A palletizing robot stands on a round steel pedestal. This part joins the pedestal's tube to the floor.

- The tube is 580 mm outside and 560 mm inside, and its lower end stands on the floor. It is mild steel and can be welded.
- Eight M20 anchors rise from the floor on a 480 mm circle about the tube's axis, the first at 22.5°. Their washers are 37 mm across.
- Anchors are set in concrete by hand, so allow about 2 mm of error each way.
- In an emergency stop the robot tips with about 20 kN m, which pulls up to 21 kN on one anchor.
- Indoor, dusty halls. 400 a year.

The anchors lie inside the tube, so the part is a flat ring that drops into it. It is cut from S235 plate, which welds readily to the tube, then drilled in a jig, and painted only once it is welded in.

The outside is 558 mm, which leaves 1 mm all round. A tube of this size is easily 1 mm out of round, so a ring with only 0.1 mm all round wouldn't reliably drop in. The weld bridges the gap of 1 mm, and there is still 27 mm of steel outside each hole. The bore is 400 mm. That puts the 480 mm anchor circle about midway across the ring, with 28 mm of steel inside each hole. The holes are 24 mm, which gives an M20 anchor 2 mm each way.

Thickness is 20 mm. One anchor pulls 21 kN about 40 mm inside the weld, a moment of 0.84 kN m. Its eighth of the circumference is 220 mm wide, so the bending stress is 840,000 / (220 x 20² / 6) = 57 MPa, against a yield of 225 at this thickness.

The model, in build123d:

```python
"""Foot ring."""

import math
from collections import namedtuple
from build123d import *

LEAD = 0.6                      # lead-in chamfers
RING_LEAD, RING_SLOPE = 3, math.tan(math.radians(30))
DOWEL_FLOAT = 0.5               # each way, in the slot of a dowel that only clocks its piece
UP = (0, 0, 1)
DOWN = (0, 0, -1)


def spread(count, first=0):
    return [first + 360 * k / count for k in range(count)]


def polar(r, angle, about=(0, 0)):
    return about[0] + r * math.cos(math.radians(angle)), about[1] + r * math.sin(math.radians(angle))


def circle(pcd, angles, about=(0, 0)):
    return [polar(pcd / 2, a, about) for a in angles]


Seat = namedtuple("Seat", "at way d depth cored fit sealed", defaults=(0, False, False))   # milled round; cored: the opening that is there before; sealed: an O-ring slides in
Flat = namedtuple("Flat", "at way along length width depth")                # faced strip
Slit = namedtuple("Slit", "at way inward length width depth")               # sawn inward from `at`, square to `way`
Slot = namedtuple("Slot", "at way along d depth")                           # milled for a dowel; `along` points to the round fit that it pairs with
Drilled = namedtuple("Drilled", "at way d depth tap thread ream pitch", defaults=(0, 0, False, None))


def spun(points):
    """The solid that an outline of (r, z) points gives about Z."""
    return Solid.revolve(Face(Wire.make_polygon([(r, 0, z) for r, z in points])), 360, Axis.Z)


def cutter(f):
    if isinstance(f, Flat):
        return Plane(f.at, f.along, f.way).location * Pos(-f.length / 2, -f.width / 2, -1) * Solid.make_box(f.length, f.width, f.depth + 1)
    if isinstance(f, Slit):
        return Plane(f.at, f.inward, f.way).location * Pos(-1, -f.length / 2 - 1, -f.width / 2) * Solid.make_box(f.depth + 1, f.length + 2, f.width)
    r = f.d / 2
    if isinstance(f, Slot):
        return prism([(x, 0, r) for x in (-DOWEL_FLOAT, DOWEL_FLOAT)], -0.5, f.depth, on=Plane(f.at, f.along, f.way))
    if isinstance(f, Seat):
        wide, deep = (RING_LEAD * RING_SLOPE, RING_LEAD) if f.sealed else (LEAD, LEAD)
        points = [*([(r + wide, -0.5), (r + wide, 0), (r, deep)] if f.fit else [(r, -0.5)]), (r, f.depth), (0, f.depth)]
    else:
        mouth = [(f.tap / 2, -0.5), (f.tap / 2, f.thread), (r, f.thread)] if f.tap else [(r, -0.5)]
        points = [*mouth, (r, f.depth - 0.15 * f.ream), (0, f.depth - 0.15 * f.ream + 0.3 * f.d)]
    return Plane(f.at, z_dir=f.way).location * spun([(0, -0.5), *points])


def machine(features):
    """Cuts faces and seats one by one, then all holes, from the part being built."""
    large = [f for f in features if isinstance(f, (Flat, Slit)) or f.d > 26]
    for f in large:
        add(cutter(f), mode=Mode.SUBTRACT)
    for kind in (Seat, Slot, Drilled):
        if small := [cutter(f) for f in features if isinstance(f, kind) and f not in large]:
            add(small, mode=Mode.SUBTRACT)


def outline(discs, inset=0.0, z=0.0):
    """The anticlockwise belt round circles (x, y, r); a negative r is a hollow curve."""
    discs = [(x, y, r - inset) for x, y, r in discs]
    if len(discs) == 1:
        return Wire.make_circle(discs[0][2], Plane((*discs[0][:2], z)))
    pairs = list(zip(discs, discs[1:] + discs[:1]))
    normals = [math.degrees(math.atan2(b[1] - a[1], b[0] - a[0]) - math.acos((a[2] - b[2]) / math.dist(a[:2], b[:2]))) for a, b in pairs]
    on = lambda disc, angle: (*polar(disc[2], angle, disc), z)
    edges = []
    for k, (a, b) in enumerate(pairs):
        sweep = (normals[k] - normals[k - 1]) % 360 - 360 * (a[2] < 0)
        edges += [Edge.make_three_point_arc(on(a, normals[k - 1]), on(a, normals[k - 1] + sweep / 2), on(a, normals[k])),
                  Edge.make_line(on(a, normals[k]), on(b, normals[k]))]
    return Wire(edges)


def lofted(discs, levels, low=0, high=0, on=Plane.XY):
    """A loft through an outline at levels (z, inset), with its lower and upper edges rounded."""
    solid = Solid.make_loft([outline(discs, inset, z) for z, inset in levels], ruled=True)
    for radius, end in ((low, 0), (high, -1)):
        if radius:
            solid = solid.fillet(radius, solid.faces().sort_by(Axis.Z)[end].edges())
    return on.location * solid


def prism(discs, z0, z1, low=0, high=0, on=Plane.XY):
    return lofted(discs, [(z0, 0), (z1, 0)], low, high, on)


def blank(discs, *holes):
    """A flat outline with round holes, each given as (diameter, centres)."""
    with BuildSketch() as sketch:
        add(Face(outline(discs)))
        for d, centres in holes:
            with Locations(*centres):
                Circle(d / 2, mode=Mode.SUBTRACT)
    return sketch.sketch


PEDESTAL_D = 580
PEDESTAL_WALL = 10
FOOT_RING_T = 20
ANCHORS = circle(480, spread(8, 22.5))      # M20 anchors in the foundation
FOOT_RING_HOLES = [Drilled((*p, FOOT_RING_T), DOWN, 24, FOOT_RING_T + 1) for p in ANCHORS]


def foot_ring_blank():
    return blank([(0, 0, PEDESTAL_D / 2 - PEDESTAL_WALL - 1)], (400, [(0, 0)]))      # 1 mm all round, as the tube is easily 1 mm out of round


sketch = foot_ring_blank()
thickness = FOOT_RING_T
holes = FOOT_RING_HOLES

with BuildPart() as part:
    extrude(sketch, thickness, dir=UP)
    machine(holes)

result = part.part
```
